An oil-filled valve case on an underwater vehicle needs its plain end closed, and the same part has to hold that end up off the deck. Heights are from the deck's surface, sideways distances from the case's centre line. The case is a box tube, 170 mm wide and 150 mm high outside with 8 mm walls, centred 170 mm up. A rubber gasket, 174 × 154 mm, squeezes to 2.5 mm against its end. Four M8 tie rods run the length of the case at ±97 mm, 110 and 230 mm up, and pull both ends together. Two M8 screws come up through the deck at ±85 mm, 10 mm beyond the case's end, and rise 15 mm above it. The oil is kept up to 0.55 bar above the sea. Make four a year.

Lid and foot are one plate of 15 mm 6061, cut by laser, hence no bracket to weld on.

The pressure asks little: 0.055 × 170 × 150 = 1.4 kN, or 350 N on each rod. The feet set the thickness. The deck's screws enter the plate's lower edge in tapped holes 20 mm deep, and an M8 in 15 mm keeps 3.5 mm of metal on either side. In 10 mm plate it would keep 1 mm.

The plate is 224 mm wide and 255 mm high. That covers the gasket and leaves 15 mm outside each rod's centre for its nut, which bears over a 9 mm hole. Between the two feet is a gap 120 mm wide and 65 mm high, which ends well below the gasket. The plate is painted.

CAD program (CadQuery, mm):

```python
"""Pack cover, drawn lying flat: x runs sideways from the case's centre line, y is the height above the deck, and z runs through the plate."""

import cadquery as cq

CLEAR = {3: 3.4, 6: 6.6, 8: 9, 10: 11, 12: 13.5, 16: 17.5, 20: 22}
PACK_Z = 170
PACK_END_T = 15
PACK_RODS = [(y, PACK_Z + z) for y in (-97, 97) for z in (-60, 60)]
PACK_FEET = (-85, 85)


def pack_end():
    opening = (
        cq.Workplane("XY")
        .box(120, 65, PACK_END_T, centered=(True, False, False))
        .edges("|Z and >Y")
        .fillet(20)
    )
    return (
        cq.Workplane("XY")
        .box(224, PACK_Z + 85, PACK_END_T, centered=(True, False, False))
        .edges("|Z and >Y")
        .fillet(12)
        .cut(opening)
        .copyWorkplane(cq.Workplane("XZ", origin=(0, 0, PACK_END_T / 2)))
        .pushPoints([(x, 0) for x in PACK_FEET])
        .hole(8, 20)
    )


result = (
    pack_end()
    .copyWorkplane(cq.Workplane("XY", origin=(0, 0, PACK_END_T)))
    .pushPoints(PACK_RODS)
    .hole(CLEAR[8])
)
```
